Top closure for a drone's slide-in battery pack, 100,000 a year. Users handle the pack loose, so it must close for good.

Measure from the pack's front end (backward), its centreline and its underside (up).

- Case: 28.5 mm wide, walls 1 mm, open at height 11.7, 78.5 mm long there. Its two front corners are cut off, 1 mm across and 1.7 mm along, and its rear wall leans backward by 8° going up. The bay's roof is at height 12.9, and the pack slides in nose first.
- Cell: its top is at 10.85, and it swells by up to 0.7 mm with age.
- Charging board: stands upright across the pack, 5.2 to 6.0 mm behind the front, its top at height 11.6. Plugging in pushes it backward.
- USB-C socket: looks out of the right wall ahead of the board, its top at height 10.8. The wall is notched from above for it, 3.5 mm wide.
- Supply socket: looks out of the front, 9.4 mm wide, its top at height 8.9. The front wall is notched from above too, 9.6 mm wide.
- Charge lamp: on the board's front, 9.7 mm left of centre. The user must see it.

Since the sockets drop into the case from above, their notches stay open, and the lid has to fill what is left of them. It is an ABS injection moulding like a plate with teeth, and it can be welded ultrasonically to a case of the same plastic, which closes the pack for good.

The plate is 1 mm thick. Its top is at 12.7, 0.2 mm under the bay's roof, and its underside at 11.7 leaves the cell 0.85 mm to swell. The front edge is bevelled on top, so the pack doesn't catch as it enters the bay.

Two tongues hang from it, a little over 1 mm thick. One ends 0.1 mm above the USB-C socket, the other 0.1 mm above the supply socket. Two ribs, 0.6 mm high, locate the lid lengthwise in the case. The front one is 22 mm long, lies 0.1 mm behind the charging board and backs its upper edge when something is plugged in. A 2.5 mm hole over the charge lamp shows its light.

The front tongue and the rear rib also hold the lid sideways. The rear rib is 26.2 mm long, which leaves it a little over 0.1 mm at each end. At 22 mm it would have over 2 mm there, and the lid's rear end could be welded about 1 mm aside, while the pack has only 0.25 mm a side in the bay.

A pointed ridge, 0.3 mm high and 0.4 mm wide at its foot, runs under the plate along the middle of the case's walls, with gaps at the two notches. It melts first and makes the weld; a flat underside would melt late and unevenly, and hold poorly. The ribs reach 0.3 mm deeper than the ridge, so they locate the lid before it melts. The melt, 0.06 mm² in section, spreads over the 1 mm wall and lifts the lid by 0.06 mm at most, which the 0.2 mm under the bay's roof can spare. The model shows the ridge as moulded.

The model, in build123d:

```python
"""Battery lid. x is the pack's right, y its front, z up. The pack's centreline is at x = 0, its front end at y = 32.4 and its underside at z = 12.9."""

import math
from build123d import *

DRAFT = 1
FAR = 90  # beyond every piece
HAUNCH_Y = -46.2
STERN_LEAN = 8
PACK_HALF, PACK_LOW, PACK_TOP, PACK_FRONT, PACK_WALL = 14.25, 12.9, 25.6, 32.4, 1
PACK_LEAD = (1, 1.7)  # its nose is tapered at 30 degrees: how deep, how long
CHARGER, CHARGER_Y = (26.2, 10.6, 0.8), 26.4  # it stands in a slot ahead of the cell
USB_W = 8.94
USB_H = 3.26
CONTACT_Z = PACK_LOW + PACK_WALL + CHARGER[1] / 2
SOCKET_NOSE = 4.7
SOCKET_H = 5.2
CHARGE_LAMP = (-9.7, -3.8)


def tan(degrees):
    return math.tan(math.radians(degrees))


def both_sides(half):
    """The whole outline of a plan that is given by its right half."""
    return half + [(-x, y, r) for x, y, r in reversed(half) if x]


def outline(corners, inset=0, z=0):
    """A closed wire through corners (x, y, radius) that run anticlockwise, moved in by inset."""
    turns = []
    for k, (x, y, *radius) in enumerate(corners):
        here = Vector(x, y, z)
        into = (here - Vector(*corners[k - 1][:2], z)).normalized()
        out = (Vector(*corners[(k + 1) % len(corners)][:2], z) - here).normalized()
        bend = math.atan2(into.cross(out).Z, into.dot(out))
        inward = Vector(-into.Y - out.Y, into.X + out.X).normalized()
        here += inward * (inset / math.cos(bend / 2))
        if radius and radius[0]:
            r = max(radius[0] - math.copysign(1, bend) * inset, 0.2)
            leg, sag = r * math.tan(abs(bend) / 2), math.copysign(r / math.cos(bend / 2) - r, bend)
            turns.append([here - into * leg, here + inward * sag, here + out * leg])
        else:
            turns.append([here])
    edges = []
    for turn, following in zip(turns, turns[1:] + turns[:1]):
        if len(turn) == 3:
            edges.append(Edge.make_three_point_arc(*turn))
        edges.append(Edge.make_line(turn[-1], following[0]))
    return Wire(edges)


def prism(corners, z0, z1, draft=DRAFT, inset=0):
    """An outline at z0, drawn to z1 and narrowing on the way by draft."""
    return Solid.make_loft([outline(corners, inset, z0), outline(corners, inset + abs(z1 - z0) * tan(draft), z1)], ruled=True)


def slab(x0, x1, y0, y1, z0, z1, draft=DRAFT, r=0):
    """A rectangular prism."""
    (x0, x1), (y0, y1) = sorted((x0, x1)), sorted((y0, y1))
    return prism([(x0, y0, r), (x1, y0, r), (x1, y1, r), (x0, y1, r)], z0, z1, draft)


def peg(x, y, z0, z1, d, draft=0):
    """A round pin of diameter d at z0 that narrows toward z1 by draft."""
    plane, length = Plane((x, y, z0), x_dir=(1, 0, 0), z_dir=(0, 0, z1 - z0)), abs(z1 - z0)
    return Solid.make_cone(d / 2, d / 2 - length * tan(draft), length, plane) if draft else Solid.make_cylinder(d / 2, length, plane)


def across_x(profile, x0=-FAR, x1=FAR):
    """A side view of (y, z) points, drawn along x."""
    return Solid.extrude(Face(Wire.make_polygon([(x0, y, z) for y, z in profile])), (x1 - x0, 0, 0))


def behind(y, z, lean):
    """All that lies behind a plane through (y, z) which leans forward going up."""
    return across_x([(y - (z + 5) * tan(lean), -5), (y + (60 - z) * tan(lean), 60), (-FAR, 60), (-FAR, -5)])


def stern(depth=0):
    return behind(HAUNCH_Y + depth, PACK_TOP, -STERN_LEAN)


LID_Z = PACK_TOP - PACK_WALL
CHARGER_FACE = CHARGER_Y + CHARGER[2]
RIDGE_H, RIDGE_W, RIDGE_LEAN = 0.3, 0.4, 32  # its flanks all but meet at the tip
LID_LEAD = [(PACK_FRONT - 0.8, PACK_TOP), (PACK_FRONT + 0.8, PACK_TOP - 1), (PACK_FRONT + 0.8, PACK_TOP)]


def pack(z0, z1, inset=0):
    """The pack's outside between two heights; the sides and the underside of its nose lead it into the bay."""
    deep, long = PACK_LEAD
    top = both_sides([(PACK_HALF, -50, 0), (PACK_HALF, PACK_FRONT - long, 0), (PACK_HALF - deep, PACK_FRONT, 0)])
    low = PACK_LOW + inset * math.hypot(deep, long) / long
    chin = across_x([(PACK_FRONT - 3 * long, low - 2 * deep), (PACK_FRONT + long, low - 2 * deep), (PACK_FRONT + long, low + 2 * deep)])
    return prism(top, z1, z0, 0.6, inset + (PACK_TOP - z1) * tan(0.6)) - stern(inset) - chin


# the ridge that melts in the weld, along the middle of the case's walls, with gaps at the two notches
rim = both_sides([(PACK_HALF, HAUNCH_Y + (PACK_TOP - LID_Z) * tan(STERN_LEAN), 0), (PACK_HALF, PACK_FRONT - PACK_LEAD[1], 0), (PACK_HALF - PACK_LEAD[0], PACK_FRONT, 0)])
with BuildPart() as ridge:
    add(prism(rim, LID_Z, LID_Z - RIDGE_H, RIDGE_LEAN, (PACK_WALL - RIDGE_W) / 2))
    add(prism(rim, LID_Z, LID_Z - RIDGE_H, -RIDGE_LEAN, (PACK_WALL + RIDGE_W) / 2), mode=Mode.SUBTRACT)
    add(slab(12, 16, CHARGER_FACE - 0.4, CHARGER_FACE + USB_H + 0.4, LID_Z - 1, LID_Z + 1, 0), mode=Mode.SUBTRACT)
    add(slab(-SOCKET_NOSE - 0.4, SOCKET_NOSE + 0.4, PACK_FRONT - 2, PACK_FRONT + 1, LID_Z - 1, LID_Z + 1, 0), mode=Mode.SUBTRACT)

with BuildPart() as lid:
    add(pack(LID_Z, PACK_TOP))
    add(ridge.part)
    add(across_x(LID_LEAD), mode=Mode.SUBTRACT)
    # tongues that close the two notches, and ribs that back the charging board and locate the lid
    add(slab(PACK_HALF - 1.2, PACK_HALF - 0.1, CHARGER_FACE, CHARGER_FACE + USB_H, LID_Z, CONTACT_Z + USB_W / 2 + 0.1, 0.6))
    add(slab(-SOCKET_NOSE, SOCKET_NOSE, PACK_FRONT - 1.2, PACK_FRONT - 0.05, LID_Z, CONTACT_Z + SOCKET_H / 2 + 0.1, 0.6))
    add([slab(-half, half, y, y + 1, LID_Z, LID_Z - 0.6, 3) for half, y in ((13.1, HAUNCH_Y + 1.35), (11, CHARGER_Y - 1.1))])  # the rear one also holds it sideways
    add(peg(CHARGE_LAMP[0], CHARGER_FACE + 1.5, LID_Z, PACK_TOP, 2.5), mode=Mode.SUBTRACT)  # window of the charge lamp

result = lid.part
```
